Design the gear that turns a cross shaft from a sliding rack, in the hand-cranked drive of a drawout circuit breaker.

- Shaft: 25 mm round steel; gear and shaft must turn as one.
- Rack: module 1.5, pressure angle 20°, 30 wide. Its pitch line is 21 mm below the shaft's axis, and the gear runs over the middle of its width.
- The rack travels 36.6 mm and has to turn the shaft by 100°.
- Peak torque 55 N m, as the main contacts enter. It moves slowly and a few times a year, greased.
- There must be a little backlash, for the shaft's bearings have play.

Quantity: 20,000 a year.

The pitch radius is the axis height, 21 mm, so the gear has 42/1.5 = 28 teeth. The travel then gives 36.6/21 = 1.74 rad, which is the 100° asked for.

55 N m at 21 mm is 2.6 kN on the teeth. With a face 20 wide and all of it on one tooth's tip, bending is 2620/(20 × 1.5 × 0.353) = 247 MPa. S355 carries that unhardened, and it also welds well to the shaft. That decides the fixing: a key would cut into the 6.6 mm of metal between root and bore, and a weld doesn't.

The face is 10 narrower than the rack, so 5 mm of sideways error costs no contact. Each tooth is 0.06 thinner than half the pitch, for backlash.

The blank is turned and reamed 25. Only about eight teeth ever work, but hobbing cuts the full ring in one pass.

The model, in CadQuery:

```python
"""Pinion."""

from math import acos, cos, degrees, pi, radians, sin, tan
import cadquery as cq

O = (0, 0)


def polar(centre, radius, angle):
    return centre[0] + radius * cos(radians(angle)), centre[1] + radius * sin(radians(angle))


CROSS_SHAFT_D = 25
MODULE = 1.5
TEETH = 28
PITCH_R = MODULE * TEETH / 2

base, root, tip = PITCH_R * cos(radians(20)), PITCH_R - 1.25 * MODULE, PITCH_R + MODULE


def half_angle(radius):
    pressure = acos(base / radius)
    return degrees((pi * MODULE / 4 - 0.03) / PITCH_R + tan(radians(20)) - radians(20) - tan(pressure) + pressure)


radii = [base + (tip - base) * k / 4 for k in range(5)]
step = 360 / TEETH
foot = half_angle(base)

outline = cq.Workplane("XY").moveTo(*polar(O, root, -foot))
for i in range(TEETH):
    a = i * step
    rising = [polar(O, r, a - half_angle(r)) for r in radii]
    falling = [polar(O, r, a + half_angle(r)) for r in reversed(radii)]
    outline = (
        outline.lineTo(*rising[0])
        .spline(rising[1:], includeCurrent=True)
        .threePointArc(polar(O, tip, a), falling[0])
        .spline(falling[1:], includeCurrent=True)
        .lineTo(*polar(O, root, a + foot))
        .threePointArc(polar(O, root, a + step / 2), polar(O, root, a + step - foot))
    )

bore = cq.Workplane("XY").circle(CROSS_SHAFT_D / 2).extrude(20)
result = outline.close().extrude(20).cut(bore)
```
